A two-seat glider hangs from a cross tube under a swing set's beam. This part joins the cross tube to the beam for good. The datum is the beam's axis.

- Beam: 50 mm round steel tube, level. It may be welded, but not drilled here.
- Cross tube: 25 mm round, at right angles to the beam and touching its underside.
- Two upright M8 bolts pass through the cross tube, 46 mm either side of the datum. Separate distance pieces can fill any gap above it.
- One rider alone gives 440 N down and up to 198 N m of rocking about the beam; 1.5 times that must not yield anything.
- Outdoors, painted with the beam.
- 20,000 a year.

Rocking sets the thickness. Each bolt sees up to 198 / 0.092 + 220 = 2,370 N, and bends its flange over 18.5 mm to the middle of the upright wall: 44 N m. A strip 50 × 5 has 208 mm³, so the stress is 211 MPa, or 316 MPa in test. S355 takes that. At 4 mm it would be about 500 MPa.

The shape is a hat, stamped from one strip: over the top of the beam, down both sides and out into two flanges. It is welded to the beam, which so keeps its full section. The undersides of the flanges lie 11 mm below the beam's axis.

The inside radius at the flanges is 7.5 mm, 1.5 times the thickness, to bend without cracking. The 9 mm bolt holes come only 4 mm from the end of that bend, so they are drilled to size after forming. The flanges end at 60 mm with 8 mm corners.

The model, in FreeCAD:

```python
"""Glider strap. About the beam's axis."""

import FreeCAD as App
import Part
from FreeCAD import Vector

HOLE = {6: 6.6, 8: 9}  # clearance holes for M6 and M8
TUBE_D = 50
STRAP_W, STRAP_T, STRAP_CROWN, STRAP_R, STRAP_Z, STRAP_END, STRAP_BOLT, STRAP_CORNER = 50, 5, 4, 7.5, -11, 60, 46, 8

inner, outer = TUBE_D / 2, TUBE_D / 2 + STRAP_T
foot = STRAP_Z + STRAP_T
flat = STRAP_CROWN / 2  # half the flat on the crown
bend_y, bend_z = outer + STRAP_R, foot + STRAP_R  # where the bend meets the foot and the side


def line(a, b):
    return Part.LineSegment(Vector(-STRAP_W / 2, *a), Vector(-STRAP_W / 2, *b)).toShape()


def arc(a, centre, b):
    """Quarter circle from a to b."""
    a, centre, b = [Vector(-STRAP_W / 2, *p) for p in (a, centre, b)]
    middle = centre + ((a - centre) + (b - centre)).normalize() * (a - centre).Length
    return Part.Arc(a, middle, b).toShape()


# half of the bent strip, from the crown out to the foot and back
profile = Part.Wire([
    line((0, outer), (flat, outer)),
    arc((flat, outer), (flat, flat), (outer, flat)),
    line((outer, flat), (outer, bend_z)),
    arc((outer, bend_z), (bend_y, bend_z), (bend_y, foot)),
    line((bend_y, foot), (STRAP_END, foot)),
    line((STRAP_END, foot), (STRAP_END, STRAP_Z)),
    line((STRAP_END, STRAP_Z), (bend_y, STRAP_Z)),
    arc((bend_y, STRAP_Z), (bend_y, bend_z), (inner, bend_z)),
    line((inner, bend_z), (inner, flat)),
    arc((inner, flat), (flat, flat), (flat, inner)),
    line((flat, inner), (0, inner)),
    line((0, inner), (0, outer)),
])
half = Part.Face(profile).extrude(Vector(STRAP_W, 0, 0))

bolts = [
    Part.makeCylinder(HOLE[8] / 2, TUBE_D, Vector(0, y, -TUBE_D / 2))
    for y in (-STRAP_BOLT, STRAP_BOLT)
]

strap = half.fuse(half.mirror(Vector(0, 0, 0), Vector(0, 1, 0))).removeSplitter()
corners = [
    e for e in strap.Edges
    if abs(abs(e.CenterOfMass.x) - STRAP_W / 2) < 1e-4
    and abs(abs(e.CenterOfMass.y) - STRAP_END) < 1e-4
]
result = strap.makeFillet(STRAP_CORNER, corners).cut(bolts)
Part.show(result)
```
